Between a quadcopter's camera and the metal wall on its left, something soft must keep out vibration and also hold the camera at the angle set by hand. The datum is the camera's pivot, with y toward the tail and z up. The camera's side is 10 mm from the centreline, and the wall runs from 11 to 15.5 mm. The wall has a window with corners at (-10.5, 10.1), (-16, -6), (-11.5, -9.9), (4, -9.9), (9, -1.5) and (6.5, 10.7) mm, rounded to 1.6 mm. One M2 screw with a 3.8 mm head is the pivot. A second, 7 mm away, stands straight below it with the camera level and swings toward the nose as the camera tilts up to 40°, where it must stop. The camera pulls with about 0.6 N on this side. 3,000 a year, for outdoor use.

Silicone grips a smooth camera and stays soft in the cold, so the piece is pressed from it in a mould.

It has two steps. A plug fills the wall's window and keeps the damper from turning. A 1 mm thick rim, 0.9 mm larger all round, lies between camera and wall, so the wall never touches the camera and the damper can't push out through the window.

The plug ends 13 mm from the centreline, inside the wall, which leaves the screw heads sunk. Tightened until they squeeze it by 0.4 mm, the screws press the silicone against the camera, and friction holds the angle.

The pivot hole is 2.1 mm. The second screw runs in a curved slot of the same width, whose ends give the stops at 0 and 40 degrees. They are soft stops, enough for a hand setting. The holding torque is to be tested.

The part in OpenSCAD (millimetres):

```openscad
// Left damper. The origin is the whole craft's: x runs left from the centreline, and the camera's pivot is at y = -83.5, z = 23.5.

$fn = 96;

CAMERA_AT = [-83.5, 23.5];
TILT_RANGE = [0, 40];
CAMERA_HALF = 10;  // a 20 mm camera seat
CLAMP_R = 7;
CHEEK_IN = 11;
DAMPER_WINDOW = [[-94, 33.6], [-99.5, 17.5], [-95, 13.6], [-79.5, 13.6], [-74.5, 22], [-77, 34.2]];
DAMPER_WINDOW_R = 1.6;
DAMPER_X = 13;
DAMPER_RIM = 0.9;
SCREW_R = 1.05;
eps = 0.01;

// Points around a centre; an angle of 0 is straight down, and 90 is towards -y.
function arc(centre, r, from, to, steps = 48) =
    [for (k = [0 : steps])
        let (a = from + (to - from) * k / steps)
        centre - r * [sin(a), cos(a)]];

function clamp_screw_at(tilt) = CAMERA_AT - CLAMP_R * [sin(tilt), cos(tilt)];

// Extrudes a (y, z) profile from one x to another.
module side(from, to) {
    translate([from, 0, 0])
        rotate([90, 0, 90])
            linear_extrude(to - from)
                children();
}

// The window's outline with rounded corners, grown by a rim.
module window(rim = 0) {
    offset(r = DAMPER_WINDOW_R + rim)
        offset(delta = -DAMPER_WINDOW_R)
            polygon(DAMPER_WINDOW);
}

module clamp_slot() {
    low = TILT_RANGE[0];
    high = TILT_RANGE[1];
    polygon(concat(
        arc(CAMERA_AT, CLAMP_R + SCREW_R, low, high),
        arc(clamp_screw_at(high), SCREW_R, high, high + 180),
        arc(CAMERA_AT, CLAMP_R - SCREW_R, high, low),
        arc(clamp_screw_at(low), SCREW_R, low + 180, low + 360)
    ));
}

module left_damper() {
    difference() {
        union() {
            side(CAMERA_HALF, CHEEK_IN) window(DAMPER_RIM);
            side(CAMERA_HALF, DAMPER_X) window();
        }
        side(CAMERA_HALF - eps, DAMPER_X + eps) {
            clamp_slot();
            translate(CAMERA_AT) circle(SCREW_R);
        }
    }
}

left_damper();
```
